Inside a disinfection robot, a circuit board lies flat below and beside a tank and hoses, where drops may fall. It needs a cover from above; its sides stay open for leads. The board measures 120 by 66 mm. Four posts with M3 threads stand on it at (±55, ±28) from its centre and end 50 mm above its face, which leaves height for plugs and cable bends. A sloping wall above allows a cover up to 130 by 76 mm. A mechanic should be able to check the plugs without taking anything off. There is no load but the odd drop and a hand leaning on it during service. The yearly number is 300.

Drops fall straight down here, so a flat plate that overhangs the board is enough. It measures 126 by 72 mm, 3 mm past the board on every side and inside the room allowed.

Clear polycarbonate lets the mechanic see the plugs, and it doesn't crack when a hand leans on it. At 2 mm thick it weighs 126 × 72 × 2 mm³ × 1.2 g/cm³ = 22 g, which the four posts carry easily. It is cut flat from sheet, with no bend and no tool. Four 3.4 mm holes match the posts and leave the M3 screws some play. The corners are rounded to 6 mm, so they don't catch leads or fingers.

Being flat, it can hold a few drops until they dry or run off an edge.

The part in build123d (millimetres):

```python
"""Board roof."""

from build123d import *

MIST_BOARD = (120, 66)
MIST_HOLE = (55, 28)
ROOF_T = 2
CLEAR = {3: 3.4, 4: 4.5, 5: 5.5, 6: 6.6}  # clearance holes


def four(x, y, about=(0, 0)):
    return [(about[0] + i * x, about[1] + j * y) for i in (-1, 1) for j in (-1, 1)]


size = [v + 6 for v in MIST_BOARD]
t = ROOF_T
corner = 6
holes = [(CLEAR[3], four(*MIST_HOLE))]

with BuildPart() as plate:
    with BuildSketch():
        RectangleRounded(*size, corner)
        for d, points in holes:
            with Locations(*points):
                Circle(d / 2, mode=Mode.SUBTRACT)
    extrude(amount=t)

result = plate.part
```
